- Carries the glass disc of an optical encoder on a motor shaft, at up to 5000 rpm. Datum: the disc's front face, positive to the rear.
- Disc: bore 12, outside 33, 0.76 thick, glued on; it must run true.
- Shaft tail 5.99 across, from -6.6 to 9.9. The hub is slid and turned on it to set gap and phase, then fixed.
- A circuit board with a 13 bore lies at 2.2 to 3.8. Fixing is only reachable behind it.
- In front, a plastic base with a 10 bore ends at -6.1. A lamp tower ends at -1.0 and comes within 10.6 of the axis.
- Before fitting, the hub lies loose in the encoder. The disc must not touch the tower.
- Quantity: 100,000 a year.

The disc's running depends on bore and seat being true to each other, so both are turned in one chucking. Brass cuts fast and takes small threads well.

The bore is 6.00 on a 5.99 tail: free to slide and turn, with about 0.005 mm off centre. Outside it is 11.97, which enters the disc and clears the board by 0.5 mm. The disc's play on it adds 0.015 mm, 0.02 mm off centre in all, so the disc must be centred by its track under a microscope before the glue sets. The disc rests against a shoulder 18 across, 1.6 mm inside the lamp tower; the hub keeps that width right to its front end.

The hub runs from -5.8 to 10.1, so its rear end stands out behind the board as a grip for setting. Two M3 set screws, 90° apart at 7.6, clamp it there.

Loose in the encoder, the hub drops 0.3 mm and lands on the plastic base. The disc has 1.0 mm to the tower, so 0.7 mm is left. Tipped, the hub leans over its front edge until the disc's far edge meets the board: 1.74 mm over 25.5 mm, or 3.9°. On the tower's side the disc reaches 7.5 mm past the hub's edge and sinks 0.5 mm, so about 0.2 mm is left. A front end only 12 across and 0.7 mm from the base would let the disc touch the tower at 1.6°, and the board's bore allows 3° or more. The 5.8 from front end to disc is held to ±0.05, since the gaps to base and tower both hang on it.

The encoder is still carried level, base down, and lowered onto an upright motor, so that the glass doesn't knock against the board; once the tail is in the bore, the hub can't lean.

The part in CadQuery (millimetres):

```python
"""Encoder hub. Its origin is its front end, 5.8 in front of the disc's front face; Z runs to the rear.

Off the motor, its broad front on the plastic base and the disc's far edge on the board keep the disc off the lamp's tower.
"""

import cadquery as cq

STEP_CHAMFER = 0.3
DISC_HUB_D, DISC_HUB_L, DISC_HUB_BORE, DISC_FLANGE_D = 11.97, 15.9, 6, 18  # the flange runs to the front end, so that the disc stays off the tower when the loose hub leans
DISC_SEAT, SET_SCREW_Z, SET_SCREW_ANGLES = 5.8, 13.4, (90, 180)  # from the hub's front; the set screws stand clear behind the board

r, bore, flange, edge = DISC_HUB_D / 2, DISC_HUB_BORE / 2, DISC_FLANGE_D / 2, STEP_CHAMFER
hub = (
    cq.Workplane("XZ")
    .polyline([
        (bore + edge, 0), (flange, 0), (flange, DISC_SEAT),
        (r, DISC_SEAT), (r, DISC_HUB_L - edge), (r - edge, DISC_HUB_L), (bore, DISC_HUB_L), (bore, edge),
    ])
    .close()
    .revolve(360, (0, 0, 0), (0, 1, 0))
)

set_screw = cq.Workplane("YZ", origin=(0, 0, SET_SCREW_Z)).circle(3 / 2).extrude(DISC_HUB_D)  # from the hub's axis outward
for angle in SET_SCREW_ANGLES:
    hub = hub.cut(set_screw.rotate((0, 0, 0), (0, 0, 1), angle))

result = hub
```
